On top of an underwater vehicle's float lie two lengthwise rails that press the foam down. They are aluminium box, 50 mm square, with 1,090 mm between their inner faces. We need the cross members that hold them apart and square, one near each end, so two a year.

They lie on the float's flat top, level with the rails. One also carries a welded shelf along its side with beacons and a magnetic compass, about 5 kg in all. The compass stands 55 mm from the member's face, so nothing magnetic can be used. Lifting at 2 g puts 0.1 kN on that shelf. The vehicle dives to 6,100 m, where the sea presses with 62 MPa.

The load is slight and the float supports the member along its length, so welding, compass and depth decide the design.

I use the rails' own section, 50 × 50 mm box with a 4 mm wall, in 5052-H32. The faces meet flush for welding, and aluminium leaves the compass alone. Each piece is sawn square to 1,090 mm and drilled.

The holes matter more than they look. Once both ends are welded to the rails the box is closed. At depth its flat walls would see about 62 × 42² / (2 × 4²) = 3,400 MPa and collapse. A 12 mm hole through both walls, 60 mm from each end, floods it on the way down and lets it drain slowly on deck.

The model, in FreeCAD:

```python
"""Crown tie. Drawn standing on one end, with z along it; on the float it lies with x up, so its holes run up and down."""

import FreeCAD as App
import Part
from FreeCAD import Vector

FLOOD_HOLE = 12
RAIL_X = 570
BRACE_WALL = 4
CROWN = 50

long = 2 * RAIL_X - CROWN
inset = 60
half = CROWN / 2
inside = CROWN - 2 * BRACE_WALL

piece = Part.makeBox(CROWN, CROWN, long, Vector(-half, -half, 0))
piece = piece.cut(Part.makeBox(inside, inside, long + 2, Vector(-inside / 2, -inside / 2, -1)))

for z in (inset, long - inset):
    piece = piece.cut(Part.makeCylinder(FLOOD_HOLE / 2, CROWN + 2, Vector(half + 1, 0, z), Vector(-1, 0, 0)))

result = piece
Part.show(result)
```
